- Purpose: carries the magnets of a small motor on a hollow shaft and closes their magnetic circuit.
- Shaft: 29.96 mm seat without key or thread, ending at a stop of 31.2 mm diameter, which is the axial datum.
- Magnets: 20 flat blocks, 9.5 mm long, 4.6 mm wide and 1.5 mm thick, evenly spaced, north and south in turn. Field at their faces about 1.1 T.
- Round them: a stator bore of 36.2 mm. With ring and bore concentric, at least 0.3 mm of air must remain at the magnets' edges, which are rounded to 0.25 mm.
- Motion and load: 6,850 rpm, 0.96 N m at peak.
- Handling: a 150 N pinch across the bare ring must not bend it for good.
- The fitter must be able to tell which end goes on first.
- Dry air, up to about 90 °C. 5,000 a year.

The magnets are flat, so the ring has twenty flats, 32.3 mm across. Each is 5.1 mm wide for a 4.6 mm block. The magnets' edges then clear the stator by 0.33 mm.

That leaves a wall of 1.15 mm at the flats and 1.35 mm at the corners between poles, where the flux is highest: 1.1 × 2.3/1.35 = 1.9 T before leakage. Stainless steel saturates below that, so the ring is 42CrMo4, nickel plated against rust. Tempered, it yields above 650 MPa. The 150 N pinch gives 0.318 × 150 × 15.6/(8.9 × 1.15²/6) = 380 MPa on average across the section with the hole; the local peak at the hole's edge is higher and is to be tested.

Five thousand a year suit machining from tube: mill the flats, bore, part off and drill. The bore is 30 H7, which leaves a thin gap for glue on the shaft, with 0.2 mm chamfers. The length of 9.9 mm covers the magnets with 0.2 mm to spare at each end. A radial 1.0 mm hole, its centre 1.45 mm from one end, marks the end that goes on first. A magnet covers it outside, but it stays visible in the bore.

The part in build123d (millimetres):

```python
"""Rotor ring, about its own middle. The end at z = -4.95, nearer the radial hole, rests on the shaft's stop."""

import math
from build123d import *

ROTOR_BORE_D = 30.0  # H7, glued on the host's shaft
ROTOR_L = 9.9
ROTOR_FLATS = 32.3
ROTOR_CHAMFER = 0.2
POLES = 20
POLE_PITCH = 360 / POLES
INDEX_D, INDEX_Z, INDEX_ANGLE = 1.0, -3.5, 0


def polar(r, angle, z=0.0):
    return Vector(r * math.cos(math.radians(angle)), r * math.sin(math.radians(angle)), z)


with BuildPart() as ring:
    with BuildSketch():
        RegularPolygon(ROTOR_FLATS / 2, POLES, major_radius=False, rotation=POLE_PITCH / 2)
        Circle(ROTOR_BORE_D / 2, mode=Mode.SUBTRACT)
    extrude(amount=ROTOR_L / 2, both=True)
    chamfer(ring.edges().filter_by(GeomType.CIRCLE), ROTOR_CHAMFER)
    with Locations(Plane(polar(ROTOR_FLATS / 2, INDEX_ANGLE, INDEX_Z), z_dir=polar(1, INDEX_ANGLE))):
        Hole(INDEX_D / 2, depth=ROTOR_FLATS - ROTOR_BORE_D)

result = ring.part
```
